Behind this panel in a delivery robot's round housing lie the battery and the warm electronics, about 30 W. The panel also carries the electrical fittings that staff use. Datum: the middle of the opening; positions are along the curve and up.

- Opening: 200 mm straight across × 84 mm high with 8 mm corners, in a wall 3.3 mm thick whose outside radius is 248.2 mm. The panel must not stand proud of it.
- M4 threads behind the opening's edges at ±91 along and ±28 up, on seats that follow the curve 3.4 mm below the outside.
- A main switch with an M22 barrel and 26 mm flange; two fuse holders and a charging socket with M16 barrels and 19 mm flanges. Barrels clamp panels up to 5 mm.
- Warm air must get out; fingers must not get in.
- It is taken off at every battery change.
- 100 a year.

A panel curved in one direction can be cut flat and bent, so it needs no mould. I laser it from 3 mm ABS sheet and bend it hot to the drum's curve. On its seats it lies 0.3 to 0.4 mm below the outside. It measures 199 mm straight across × 83 mm high, 0.5 mm clear all round, with the opening's 8 mm corners. Along the curve it is longer, so the flat blank is about 203 mm long.

Four 4.5 mm holes take M4 screws at the seats. The fittings stand in one row 16 mm below the middle, 42 mm apart, so their flanges and nuts have room side by side. The holes are 22.3 mm for the switch and 16.3 mm for the other three.

The upper half is left for air, where the warm air gathers. Thirteen upright slots, 4 × 24 mm and 10 mm apart, open about 1200 mm² and are too narrow for a finger. They do not keep out a direct splash.

CAD program (build123d, mm):

```python
"""Door."""

import math
from build123d import *

BODY_R = 250
DRUM_FOOT = 30
DRUM_DRAFT = 1
DRUM_WALL = 3.3  # what an 8 mm sheet draws down to
DOOR_W, DOOR_H, DOOR_T, DOOR_CORNER, DOOR_Z, DOOR_GAP = 200, 84, 3, 8, 131, 0.5
DOOR_SCREW_X = 91
DOOR_SCREW_Y = 28
SWITCH_AT, FUSE_AT, CHARGE_FUSE_AT, SOCKET_AT = [(x, -16) for x in (-63, -21, 21, 63)]  # on the door
SWITCH_D = 22
FUSE_D = 16
SOCKET_D = 16
VENT_W, VENT_L, VENT_PITCH, VENTS, VENT_Y = 4, 24, 10, 13, 20
DOOR_SINK = DRUM_WALL - DOOR_T
CLEAR = {2.5: 2.9, 3: 3.4, 4: 4.5, 5: 5.5, 6: 6.6}


def sin(degrees):
    return math.sin(math.radians(degrees))


def cos(degrees):
    return math.cos(math.radians(degrees))


def tan(degrees):
    return math.tan(math.radians(degrees))


def corners(size, at=(0, 0)):
    """The four corners of a hole pattern."""
    return [(at[0] + i * size[0] / 2, at[1] + j * size[1] / 2) for j in (-1, 1) for i in (-1, 1)]


def drum_r(z):
    return BODY_R - (z - DRUM_FOOT) * tan(DRUM_DRAFT)


def on_door(along, up, depth=0):
    """The plane that touches the door's outside, so far along it and up from its middle."""
    r = drum_r(DOOR_Z)
    turn = math.degrees(along / (r - DOOR_T / 2))
    return Plane((r * sin(turn), up, r * cos(turn) - r), x_dir=(cos(turn), 0, -sin(turn)), z_dir=(sin(turn), 0, cos(turn))).offset(-DOOR_SINK - depth)


def drum_curve(z, depth, inner=None):
    """For fittings on the drum: its section, so deep under the outside; a ring if an inner depth is given."""
    with BuildSketch(Plane.XZ) as section:
        with Locations((0, -drum_r(z))):
            Circle(drum_r(z) - depth)
            if inner is not None:
                Circle(drum_r(z) - inner, mode=Mode.SUBTRACT)
    return section.sketch


DOOR_FITTINGS = [(SWITCH_AT, SWITCH_D), (FUSE_AT, FUSE_D), (CHARGE_FUSE_AT, FUSE_D), (SOCKET_AT, SOCKET_D)]
DOOR_SCREWS = corners((2 * DOOR_SCREW_X, 2 * DOOR_SCREW_Y))
DOOR_VENTS = [(VENT_PITCH * (k - (VENTS - 1) / 2), VENT_Y) for k in range(VENTS)]
DOOR_ARC = 2 * math.degrees(math.asin((DOOR_W / 2 - DOOR_GAP) / drum_r(DOOR_Z)))

with BuildPart() as door:
    extrude(drum_curve(DOOR_Z, DOOR_SINK, DOOR_SINK + DOOR_T), DOOR_H / 2 - DOOR_GAP, both=True)
    with BuildSketch(Plane.XZ):
        with Locations((0, -drum_r(DOOR_Z))):
            Polygon((0, 0), *[(side * 2 * BODY_R * tan(DOOR_ARC / 2), 2 * BODY_R) for side in (1, -1)], align=None)
    extrude(amount=DOOR_H, both=True, mode=Mode.INTERSECT)
    fillet(door.edges().filter_by(lambda edge: edge.length < 2 * DOOR_T), DOOR_CORNER)
    for at, d in DOOR_FITTINGS:
        with Locations(on_door(*at)):
            Hole(d / 2 + 0.15)
    with Locations(*[on_door(*at) for at in DOOR_SCREWS]):
        Hole(CLEAR[4] / 2)
    with BuildSketch(*[on_door(*at) for at in DOOR_VENTS]):
        SlotOverall(VENT_L, VENT_W, rotation=90)
    extrude(amount=-2 * DOOR_T, mode=Mode.SUBTRACT)

result = door.part
```
